A bronze idler gear, 6.9 mm long with a 6 mm bore, has to run freely below a plate between two other gears. The plate offers a 6 mm seat, 1.5 mm deep, with an M3 thread behind it, and a second plate lies 22 mm below. This part carries the gear at up to 570 rpm against tooth forces of 15 N from each neighbour, and keeps it from dropping. The drive belongs to a laboratory robot built twice a year.

A fixed axle with a head does both jobs: it guides the gear and retains it. The shank is 5.95 mm, which gives the 6 mm bore 0.05 mm of running play and still fits the plate's seat closely enough to place the gear's axis.

Its length is 8.6 mm. Of that, 1.5 mm goes into the seat and 7.1 mm is left for the 6.9 mm gear, so the gear has 0.2 mm of end play however hard the screw is tightened.

The head is 9 mm across and 1.5 mm thick, a thrust face for the gear and a seat for an M3 cap screw. A 3.4 mm hole right through takes that screw and leaves a wall of nearly 1.3 mm.

Even if both tooth forces add up, 30 N over 6 x 6.9 mm is 0.7 MPa. Turned stainless 303 makes a plain partner for the bronze.

CAD program (CadQuery, mm):

```python
"""Idler stud, head down. z = 0 is the upper face of the gear's teeth; the plate's underside is at z = 1."""

import cadquery as cq

LEAD_IN = 0.3
RUN = 0.05  # running clearance, taken off the shaft
CLEAR = {2: 2.4, 3: 3.4, 4: 4.5, 5: 5.5}
STAGE_FACE = 6
IDLER_BORE, STUD_HEAD, STUD_HEAD_T, STUD_PLAY, STUD_SEAT = 6, 9, 1.5, 0.2, 1.5

STUD_Z = -STAGE_FACE - STUD_PLAY / 2

result = (
    cq.Workplane("XY", origin=(0, 0, STUD_Z - STUD_HEAD_T))
    .circle(STUD_HEAD / 2)
    .extrude(STUD_HEAD_T)
    .edges("%CIRCLE")
    .chamfer(LEAD_IN)
    .faces(">Z")
    .workplane()
    .circle((IDLER_BORE - RUN) / 2)
    .extrude(1 + STUD_SEAT - STUD_Z)
    .faces(">Z")
    .edges()
    .chamfer(LEAD_IN)
    .faces(">Z")
    .workplane()
    .hole(CLEAR[3])
)
```
